Encloses the position sensors on the right flank of a welding clamp. 1,200 a year; the piece price matters.

Datum: nose face y, midplane x, rod line z; mm.
- Mounting face at x 17.5 below z 12.5; above it the body stands out to x 20, as does the cylinder cap behind y 100
- The body's underside is at z −20 behind y 80.2, and curves down in front of that with a radius of 8.2; the space below is free
- M3 threads at (y, z) = (74.9, −13) and (94.9, −13)
- Circuit board 33 × 16 × 1, centred at (80.9, 2.15), inner face at x 20.6, with screw holes at (68.4, 6.65) and (93.4, −2.35)
- Its sensors point inward; clear resin will be poured over the board
- M12 plug below: stem 9 × 5.3, bonded in at y 84.9, with four leads
- Lens stem, 6 across, at (84, 5.3)
- The arm sweeps up to y 59
- Outermost face within x 30
- Spatter, 24 V

Thin walls, screw posts and a plug seat in one insulating piece suit injection moulding, and 1,200 a year can carry a simple mould. PBT-GF30 is stiff and insulates. Its common grades burn on once lit, though, and spatter will strike it, so this is a flame-retardant grade, UL 94 V-0 at 0.8 mm: the cover is only 0.9 mm thick over the posts' holes. The grade is dearer, but a housing takes only about 10 g of it.

The mould parts at x 20.2, just outside the body's wide part. From there a cover 6.3 mm high rises to x 26.5, and a plinth 2.7 mm deep reaches back to the mounting face. The outer walls, the inner room, the posts and the screw bosses have 1° of draft. Only the plug's seat, which points down, needs a slide.

Walls are 1.6 mm, and the space above the body is cored out to match. So are the ears that take the two M3 screws: solid, they would be 9 mm deep and up to about 6 mm thick beside the holes, and would sink or hold voids. The inner room runs on into them and leaves a boss round each screw, 1.8 mm thick round the hole and 1.2 mm round the recess. With 1.6 mm round the recess, the mould would have only 0.6 mm of steel between boss and underside; now it has 1 mm. Each boss runs into the end wall, where 3.2 mm remain between the hole and the outer face, so a slight sink mark may show there. The square foot round the plug's seat is 1.8 to 2 mm thick at its sides but about 4.5 mm at its corners, which may sink a little too. The inner room is open toward the clamp, so the board goes in from there and the same room holds the resin, about 0.5 g of it in the ears.

Two 3.6 mm posts carry the board at its height. The M3 heads sit in recesses 3.1 mm deep. A way 11.5 mm wide between the screw bosses leads the wires from the plug to the board. The front end starts at y 62, 3 mm clear of the arm.

The model, in FreeCAD:

```python
"""Switch housing, of flame-retardant PBT-GF30 (UL 94 V-0 at 0.8 mm). Here x is the clamp's y, y is its z, and z is its x less 20.2, where the mould parts."""

import math

import FreeCAD as App
import Part
from FreeCAD import Vector

CLEARANCE = {2: 2.4, 2.5: 2.9, 3: 3.4, 4: 4.5, 6: 6.6}                  # ISO 273, medium
NOSE_W, BODY_W, HEAD_L, SHOULDER_Y = 32, 40, 100, 62
BELLY = -20
SHEET_T, LEDGE_Z = 1.5, 12.5                # a sheet on the body's right flank, under its ledge, is the mounting face
BOARD_X = 20.6                                                              # the sensors stand on this face
SWITCH_GAP, SWITCH_END, SWITCH_TOP, SWITCH_LOW, SWITCH_X = 0.2, 106, 19, -8, 26.5
SWITCH_WALL, DRAFT, SWITCH_R = 1.6, 1, 1
TAPER = math.tan(math.radians(DRAFT))
PARTING_X = BODY_W / 2 + SWITCH_GAP
COVER_H, PLINTH_H = SWITCH_X - PARTING_X, PARTING_X - NOSE_W / 2 - SHEET_T
SHEET_END = HEAD_L - SWITCH_GAP
SHEET_TOP = LEDGE_Z - SWITCH_GAP
SHEET_LOW = BELLY
EAR_Y, FOOT_W, FOOT_LOW, FOOT_H = 70, 13, -27, 6.5
SOCKET_Y, SOCKET_D, SOCKET_DEPTH, WIRE_WAY_D, WIRE_WAY_X = (EAR_Y + SHEET_END) / 2, 9, 5.5, 6, 1.4
SWITCH_SCREWS = [(SOCKET_Y - 10, -13), (SOCKET_Y + 10, -13)]                # M3
SWITCH_BORE_D = 6
SWITCH_BORE_DEPTH = 3.1
LENS_AT = (84, 5.3)
LENS_HOLE_D = 6
UNDERSIDE = [(SHOULDER_Y, SWITCH_LOW), (EAR_Y, SWITCH_LOW), (EAR_Y, SHEET_LOW), (SOCKET_Y - FOOT_W / 2, SHEET_LOW), (SOCKET_Y - FOOT_W / 2, FOOT_LOW),
             (SOCKET_Y + FOOT_W / 2, FOOT_LOW), (SOCKET_Y + FOOT_W / 2, SHEET_LOW), (SHEET_END, SHEET_LOW)]
COVER = [*UNDERSIDE, (SHEET_END, SWITCH_LOW), (SWITCH_END, SWITCH_LOW), (SWITCH_END, SWITCH_TOP), (SHOULDER_Y, SWITCH_TOP)]
PLINTH = [*UNDERSIDE, (SHEET_END, SHEET_TOP), (SHOULDER_Y, SHEET_TOP)]
FOOT = [*UNDERSIDE[4:6], (SOCKET_Y + FOOT_W / 2, BELLY - 0.3), (SOCKET_Y - FOOT_W / 2, BELLY - 0.3)]
ROOM_Y, ROOM_Z = (SHOULDER_Y + SWITCH_WALL, SHEET_END - SWITCH_WALL), (SWITCH_LOW + SWITCH_WALL, SHEET_TOP - SWITCH_WALL)
CHANNEL_LOW = SHEET_LOW + SWITCH_WALL                                       # the room's lower end, for the plug's leads and round the screws
HOLE_BOSS_D, RECESS_BOSS_D = 7, 8.4                                         # round the M3 holes, and round their recesses
ROOM = [(ROOM_Y[0], ROOM_Z[0]), (EAR_Y + SWITCH_WALL, ROOM_Z[0]), (EAR_Y + SWITCH_WALL, CHANNEL_LOW), (ROOM_Y[1], CHANNEL_LOW),
        (ROOM_Y[1], ROOM_Z[1]), (ROOM_Y[0], ROOM_Z[1])]
CORING = [(ROOM_Y[0], LEDGE_Z), (HEAD_L, LEDGE_Z), (HEAD_L, ROOM_Z[0]), (SWITCH_END - SWITCH_WALL, ROOM_Z[0]),
          (SWITCH_END - SWITCH_WALL, SWITCH_TOP - SWITCH_WALL), (ROOM_Y[0], SWITCH_TOP - SWITCH_WALL)]
BOARD_T = 1
BOARD_AT = (sum(ROOM_Y) / 2, sum(ROOM_Z) / 2)
BOARD_SCREWS = [(-12.5, 4.5), (12.5, -4.5)]
POST_D, POST_HOLE_D, POST_HOLE_DEPTH = 3.6, 1.35, 4.0
BOARD_POSTS = [(BOARD_AT[0] + a, BOARD_AT[1] + b) for a, b in BOARD_SCREWS]


def outline(corners, z, inset=0):
    """A wire at height z through the square corners, given anticlockwise, each rounded; the inset moves it inwards."""
    points = [Vector(a, b, z) for a, b in corners]
    up = Vector(0, 0, 1)
    arcs = []
    for before, corner, after in zip(points[-1:] + points[:-1], points, points[1:] + points[:1]):
        u = (corner - before).normalize()
        v = (after - corner).normalize()
        radius = SWITCH_R - inset * u.cross(v).z        # an inner corner's radius grows with the inset
        tip = corner + (up.cross(u) + up.cross(v)) * inset
        centre = tip + (v - u) * radius
        middle = centre + (u - v).normalize() * radius
        arcs.append((tip - u * radius, middle, tip + v * radius))
    edges = []
    for (start, middle, end), following in zip(arcs, arcs[1:] + arcs[:1]):
        edges.append(Part.Arc(start, middle, end).toShape())
        edges.append(Part.LineSegment(end, following[0]).toShape())
    return Part.Wire(edges)


def drafted(corners, start, end, inset=0):
    """A solid on the outline from one height to another, narrowing by the draft."""
    return Part.makeLoft([outline(corners, start, inset), outline(corners, end, inset + abs(end - start) * TAPER)], True, True)


def boss(diameter, at, start, end):
    """A round boss that widens upwards by the draft."""
    return Part.makeCone(diameter / 2, diameter / 2 + (end - start) * TAPER, end - start, Vector(*at, start))


def switch_shell():
    """The housing's outside, built both ways from the mould's parting."""
    cover = drafted(COVER, 0, COVER_H)
    plinth = drafted(PLINTH, 0, -PLINTH_H)
    # the foot carries on the plinth's draft
    foot = drafted(FOOT, -PLINTH_H, -FOOT_H, PLINTH_H * TAPER)
    return cover.fuse(plinth).fuse(foot).removeSplitter()


def switch_socket():
    """The seat of the M12 plug and the way for its leads."""
    seat = Part.makeCylinder(SOCKET_D / 2, SOCKET_DEPTH, Vector(SOCKET_Y, FOOT_LOW, 0), Vector(0, 1, 0))
    way = Part.makeCylinder(WIRE_WAY_D / 2, CHANNEL_LOW - FOOT_LOW + 1, Vector(SOCKET_Y, FOOT_LOW, WIRE_WAY_X), Vector(0, 1, 0))
    return seat.fuse(way)


floor, seat = COVER_H - SWITCH_WALL, BOARD_X + BOARD_T - PARTING_X
housing = switch_shell()
housing = housing.cut(drafted(ROOM, -PLINTH_H, floor))
housing = housing.cut(drafted(CORING, 0, floor))
for at in BOARD_POSTS:
    housing = housing.fuse(boss(POST_D, at, seat, floor))
# the screws' bosses start at the mounting face, and widen one wall short of the recesses
for diameter, start in ((HOLE_BOSS_D, -PLINTH_H), (RECESS_BOSS_D, floor - SWITCH_BORE_DEPTH)):
    for at in SWITCH_SCREWS:
        housing = housing.fuse(boss(diameter, at, start, floor))
housing = housing.removeSplitter()
for y, z in BOARD_POSTS:
    housing = housing.cut(Part.makeCylinder(POST_HOLE_D / 2, POST_HOLE_DEPTH, Vector(y, z, seat)))
for y, z in SWITCH_SCREWS:
    housing = housing.cut(Part.makeCylinder(CLEARANCE[3] / 2, FOOT_H + COVER_H, Vector(y, z, -FOOT_H)))
    housing = housing.cut(Part.makeCylinder(SWITCH_BORE_D / 2, SWITCH_BORE_DEPTH, Vector(y, z, COVER_H - SWITCH_BORE_DEPTH)))
housing = housing.cut(Part.makeCylinder(LENS_HOLE_D / 2, 2 * SWITCH_WALL, Vector(*LENS_AT, COVER_H - 2 * SWITCH_WALL)))
housing = housing.cut(switch_socket())

result = housing
Part.show(result)
```
